- Connects a vertical push tube to the bar below it, and is the hard stop at the top of the stroke.
- Datum: the bar's top face, on the tube's axis.
- Bar: anodised aluminium, 20 mm wide, its long edges rounded to 2 mm, with M3 threads 12.5 mm to each side of the axis, along the bar.
- Tube: brass, 12 mm outside, with a 2.6 mm cross hole for a 2.5 × 16 spring pin. The hole runs across the bar, 4.5 mm above the datum. The tube is set in epoxy, which also pots the pin against water. Brass and aluminium must not touch.
- Stop: at the end of travel two flat plastic pads stand 8 mm above the datum, from 6.3 to 9.5 mm to each side of the axis, along the bar, and 7.5 wide. They are the floor of a 19 mm spot face. Meet them squarely. Outside it there is 7.5 mm of height.
- Loads: 290 N down, 470 N up.
- Under muddy water for much of its life.
- 3,000 a year.

A round boss on a thin foot does both jobs. It is turned from stainless 303, which stands the water and cuts freely.

The boss is 8 mm high, so its top face meets the stop, and 18 mm across, so it enters the 19 mm spot face. Its 12.1 mm bore takes the tube and stops 1 mm short of the bottom. That blind floor keeps the brass off the aluminium, closes the tube's foot, and takes the 290 N push directly. It doesn't seal by itself, since water could still come in round the tube and through the pin's hole: epoxy fills the 0.05 mm gap round the tube and pots the slotted pin. The pull goes through the spring pin, in a 2.5 mm cross hole 4.5 mm up.

The foot is 34 mm across and 2.5 thick, with 3.4 mm holes at 12.5 mm for M3 screws. Their heads clear the boss by about 0.6 mm and end near 4.9 mm, well under the 7.5 mm that is free. Two flats, milled 20 mm apart, bring the foot to the bar's width, so nothing stands out past the bar's sides to catch straw. Over the bar's rounded edges a groove stays open under each flat, 2 mm deep and at most 2 mm high, where a little straw may still lodge.

The model, in build123d:

```python
"""Flange."""

from build123d import *

HEIGHT = 1500
PIPE_D = 22
TEE_D = 29
TEE_ARM = 43
RISE = 180
POST_FREE, HEAD_H, ANTENNA_H = 144, 64, 165
STAKE_DEEP = HEIGHT - ANTENNA_H - HEAD_H - POST_FREE - RISE - 2 * TEE_ARM  # in the mud under the frame
BOTTOM_Z = STAKE_DEEP + TEE_ARM
CROSSBAR_Z = BOTTOM_Z + RISE
SPOT_DEEP = 0.5
SPOT_Z = SPOT_DEEP - TEE_D / 2
STROKE, SHUT = 130, -13  # the working stroke, and its lower end from where the bar stands
OPEN = SHUT + STROKE  # the home switch ends the stroke here
STOP = OPEN + 3  # the hard stop behind it
SHUT_GAP = 2  # two hose walls, squeezed
BAR_W = 20
BAR_H = 12
BAR_Z = BOTTOM_Z + PIPE_D / 2 + SHUT_GAP - SHUT
BAR_TOP = BAR_Z + BAR_H
FLANGE_D, FLANGE_T, FLANGE_BOSS, FLANGE_BORE, FLANGE_SCREW_X = 34, 2.5, 18, 12.1, 12.5
FLANGE_H = CROSSBAR_Z + SPOT_Z - STOP - BAR_TOP  # its boss is the open stop
FLANGE_FLOOR = 1  # shuts the tube's foot, and keeps the brass off the aluminium
PIN_D = 2.5
PIN_Z = 4.5
CLEAR_3 = 3.4
UP = (Align.CENTER, Align.CENTER, Align.MIN)


def turned(*profile):
    """A solid of revolution about z through (radius, z) corners."""
    with BuildPart() as solid:
        with BuildSketch(Plane.XZ):
            Polygon(*profile, align=None)
        revolve(axis=Axis.Z)
    return solid.part


def cross_hole(d, z, length=60, turn=0):
    """A hole through the axis: along y, or turned from there."""
    return Pos(0, 0, z) * Rot(0, 0, turn) * Rot(90, 0, 0) * Solid.make_cylinder(d / 2, length, Plane.XY.offset(-length / 2))


bore, boss = FLANGE_BORE / 2, FLANGE_BOSS / 2
with BuildPart() as flange:
    add(turned((0, 0), (FLANGE_D / 2, 0), (FLANGE_D / 2, FLANGE_T), (boss, FLANGE_T), (boss, FLANGE_H - 0.5), (boss - 0.5, FLANGE_H), (bore + 0.4, FLANGE_H), (bore, FLANGE_H - 0.4),
               (bore, FLANGE_FLOOR), (0, FLANGE_FLOOR)))
    Box(FLANGE_D + 2, BAR_W, FLANGE_H, align=UP, mode=Mode.INTERSECT)
    with Locations((-FLANGE_SCREW_X, 0), (FLANGE_SCREW_X, 0)):
        Cylinder(CLEAR_3 / 2, FLANGE_T, align=UP, mode=Mode.SUBTRACT)
    add(cross_hole(PIN_D, PIN_Z), mode=Mode.SUBTRACT)

result = flange.part
```
